Two halves of a floor machine roll slightly against each other on a link bar. At each joint the bar turns on a steel pin that stands out from the chassis.

Datum: the outer face of the pin's flange, measured outward.

- Pin: 15.9 mm diameter, ending at 45.6 mm against a retaining cap of 36 mm.
- Link: 38.1 mm thick, with a 20 mm reamed hole through it. Its inner face must stand at 7 mm.
- Housing wall: its outer face is at 2 mm, and the pin passes through a slot in it 32 mm wide. The link must never rub the wall.
- Motion: ±3 degrees, slow, greased.
- Load: up to 4.3 kN across the pin.
- Slurry and water about.
- Quantity: 400 a year.

Slow rocking under load, with grease and some grit, suits phosphor bronze on a steel pin. The bush is turned complete from bar.

A sleeve alone would let the link slide in against the wall. I add a collar 7 mm long and 28 mm across, which passes through the 32 mm slot and holds the link 5 mm clear of the wall. The body runs on through the whole 38.1 mm of the link, so the bush is 45.1 mm long and leaves 0.5 mm of end play under the cap.

The bore is turned to 16 mm, 0.1 over the pin; pressing the bush in closes it by up to 0.04, which leaves the pin about 0.06 of play, enough to turn. At 4.3 kN the mean pressure is 4300 / (16 x 45) = 6 MPa, low for bronze. The outside is 20.06 mm, a press fit in the reamed hole, and its last millimetre tapers to 19.4 so that it starts straight.

The model, in OpenSCAD:

```openscad
// Link bush. Its collar keeps the link off the wall

$fn = 96;

SLEEVE = 38.1;
LINK_PIN_D = 16;
LINK_BUSH_D = 20;
LINK_COLLAR = 11;
LINK_FLANGE_T = 4;
PRESS = 0.06;  // the bush is that much tight in the link's reamed hole
LINK_BUSH_COLLAR = LINK_COLLAR - LINK_FLANGE_T;
LINK_BUSH_L = LINK_BUSH_COLLAR + SLEEVE;

// [diameter, z]
LINK_BUSH_OUT = [
    [27, 0],
    [28, 0.5],
    [28, LINK_BUSH_COLLAR],
    [LINK_BUSH_D + PRESS, LINK_BUSH_COLLAR],
    [LINK_BUSH_D + PRESS, LINK_BUSH_L - 1],
    [LINK_BUSH_D - 0.6, LINK_BUSH_L]
];
outline = concat(
    [[LINK_PIN_D, 0]],
    LINK_BUSH_OUT,
    [[LINK_PIN_D + 1, LINK_BUSH_L], [LINK_PIN_D, LINK_BUSH_L - 0.5]]
);

module body() {
    rotate_extrude()
        polygon([for (p = outline) [p[0] / 2, p[1]]]);
}

body();
```
